This piece carries a cart's wheel on the outside of a thin side panel. Heights are from the ground, and the wheel's axis is at 254 mm. Inside it sits an axle block, 42 mm wide and 18.5 mm thick, whose outer edges have 6 mm chamfers; the block reaches up to 272 mm and must not turn. A stub axle with an M16 thread passes through from outside and clamps the piece against the block with a 22 mm hexagon. The block takes the wheel's tilting moment away, which leaves 680 N upward and 235 N sideways. The panel starts at 207 mm and has 22 mm wide grooves centred at 320 and 445 mm, where nothing can be fastened. Rivet heads sit 68 mm ahead of the axis and 67 mm behind it, at 260 mm. Salt spray is normal, and 6,000 a year are wanted.

The clamped face has to stay flat and the load has to spread over thin sheet, so I press a flanged channel from 3 mm 5052-H32. At 6,000 a year a matched die is reasonable.

The channel is 19 mm deep inside, so the 18.5 mm block bears on the crown and stays 0.5 mm clear of the panel. Its walls slope by 10 degrees, which lets the die release, and close in on the block's chamfered edges so that it can't turn. The upper end runs out in a long nose of 110 mm radius, so the sheet isn't drawn into a sharp corner.

The flanges make it 104 mm wide, inside the neighbouring rivet heads. Six rivets at 225, 292 and 420 mm miss both grooves; 680 N is about 113 N each. The 16.2 mm axle hole and the rivet holes are pierced after forming, so that they stay true.

The part in CadQuery (millimetres):

```python
"""Axle bracket. y is the height from the ground; z points outward from the panel's face, z = 0."""

import math
import cadquery as cq

RIVET_HOLE = 5.2
HOUSING_LOW, NOSE_R = 213, 110
AXLE_FORM = dict(t=3, depth=19, flat=16, radius=5, slope=10, nose=375)
BRACKET_W, BRACKET_TOP = 104, 470
BRACKET_RIVETS = [(x, z) for x in (-41, 41) for z in (225, 292, 420)]
TYRE_D = 508
AXLE_Z = TYRE_D / 2
STUB_M = 16


def housing_form(grow, t, depth, flat, radius, slope, nose):
    """All that lies under a housing's inner face (grow = 0) or outer face (grow = t): a ridge whose nose dives into a slab."""
    below, start = 20, HOUSING_LOW - 15
    spread = flat + (depth - radius + below) * math.tan(math.radians(slope))
    section = (
        cq.Workplane("XZ", origin=(0, nose, 0))
        .polyline([(-spread, -below), (spread, -below), (flat, depth - radius), (-flat, depth - radius)])
        .close()
        .offset2D(radius + grow)
    )
    ridge = section.extrude(nose - start)
    dive = section.toPending().revolve(50, (0, depth - NOSE_R), (-1, depth - NOSE_R))
    slab = cq.Workplane("XY", origin=(0, start, grow - 80)).box(
        140, nose - start + 120, 80, centered=(True, False, False)
    )
    root = cq.selectors.BoxSelector((-40, start + 1, grow - 0.01), (40, nose + 100, grow + 0.01))
    return ridge.union(dive).union(slab).edges(root).fillet(3 * t - grow)


def housing_blank(width, top):
    return (
        cq.Workplane("XY", origin=(0, 0, 30))
        .moveTo(0, (HOUSING_LOW + top) / 2)
        .rect(width, top - HOUSING_LOW)
        .extrude(-30)
        .edges("|Z and >Y")
        .fillet(min(width / 2 - 1, 40))
    )


form = AXLE_FORM
width = BRACKET_W
top = BRACKET_TOP
rivets = BRACKET_RIVETS
crown_holes = [(AXLE_Z, STUB_M + 0.2)]

shell = (
    housing_blank(width, top)
    .intersect(housing_form(form["t"], **form))
    .cut(housing_form(0, **form))
    .pushPoints(rivets)
    .hole(RIVET_HOLE)
)
for z, d in crown_holes:
    shell = shell.pushPoints([(0, z)]).hole(d)

result = shell
```
